A grip bar on a drone's cargo box must stand clear of the box's top plate, so that fingertips get under it. Design the spacer that goes under each end.

From the plate's upper face: the plate is 5 mm thick with a 6.6 mm hole. An M6 screw, 22 mm long under its head, comes up from below, through plate and spacer, into the bar. The bar is 20 mm wide, with its long edges rounded to 3 mm, and needs at least 8 mm of thread. Get as much finger room as that screw allows.

A hand may pull the bar up with 554 N, shared by two screws, and the screw's own tension presses on the spacer all the time. It stands in the rain. We use 120 a year.

The screw sets the height: 22 - 5 - 8 = 9 mm. More would take thread from the bar.

For the rest it is a plain ring, turned from 6061 bar: 16 mm outside, 6.6 mm bore. The outside stays 2 mm inside the bar's edges, so no rim catches a glove. With the outer edges broken by 0.5 mm, each end has a flat ring from 6.6 to 15 mm, about 142 mm². The bar's flat underside is only 14 mm wide between its rounded edges, so about 139 mm² bears there. If the screw is drawn up to 6 kN, that is 43 MPa, which neither this alloy nor an aluminium bar minds.

The pull of the hand, 277 N on each side, only eases that pressure. Both ends are alike, so it can't be fitted the wrong way up.

CAD program (CadQuery, mm):

```python
"""Handle foot."""

import cadquery as cq

CLEAR = {3: 3.4, 4: 4.5, 5: 5.5, 6: 6.6, 12: 12.5}
LEAD_IN = 0.5
POST_D = 16
HANDLE_LIFT = 9

result = (
    cq.Workplane("XY")
    .circle(POST_D / 2)
    .circle(CLEAR[6] / 2)
    .extrude(HANDLE_LIFT)
    .edges(cq.selectors.RadiusNthSelector(-1))
    .chamfer(LEAD_IN)
)
```
